The glass of an oven door stands in a steel channel along its lower edge and is glued there. This part goes between the two.
- Datum: the channel's inner floor. The channel is 6 mm wide inside, 29 mm deep and 355.8 mm long, with 1 mm radii at the bottom.
- Glass 4 mm thick, centred in the channel, its edge 1 mm above the floor. It must touch no steel.
- The glass weighs 0.86 kg. Leaning on the open door bends the joint with 7.1 N·m.
- Up to 200 °C; steel and glass grow by different amounts.
- Nothing may show above the channel.
- 200,000 a year.

Toughened glass breaks from hard contact at its edge, so the lining has to cover both faces and the edge. A single U-shaped strip does that and can't be fitted in the wrong place. Silicone bears 200 °C and takes silicone adhesive on both sides.

The section is constant, so it is extruded and cut to length. Walls and floor are 1 mm, which fills the gap and centres the glass. The lower corners are rounded by 1 mm to lie in the channel's bends.

It is 28 mm high, so it ends 1 mm below the channel's rim, and grips 27 mm of glass. Over 350 mm of length the bending load gives 7,100 × 6 / (350 × 27²) = 0.17 MPa at the edge of the bond, low for silicone adhesive. Over that length, steel outgrows glass by about 0.2 mm when hot, which 1 mm of soft rubber can follow.

The model, in CadQuery:

```python
"""Pane seal."""

import cadquery as cq

HEAVY = 1.0
CAVITY_W = 354
DOOR_Z = 33
PANE_T = 4
RAIL_TOP = 63
SEAL = 1

SEAL_L, SEAL_H = CAVITY_W - 4, RAIL_TOP - DOOR_Z - HEAVY - 1

result = (
    cq.Workplane("XY")
    .box(SEAL_L, PANE_T + 2 * SEAL, SEAL_H, centered=(True, True, False))
    .edges("|X and <Z")
    .fillet(SEAL)
    .faces(">Z")
    .workplane(origin=(0, 0, SEAL_H))
    .rect(SEAL_L, PANE_T)
    .cutBlind(-(SEAL_H - SEAL))
)
```
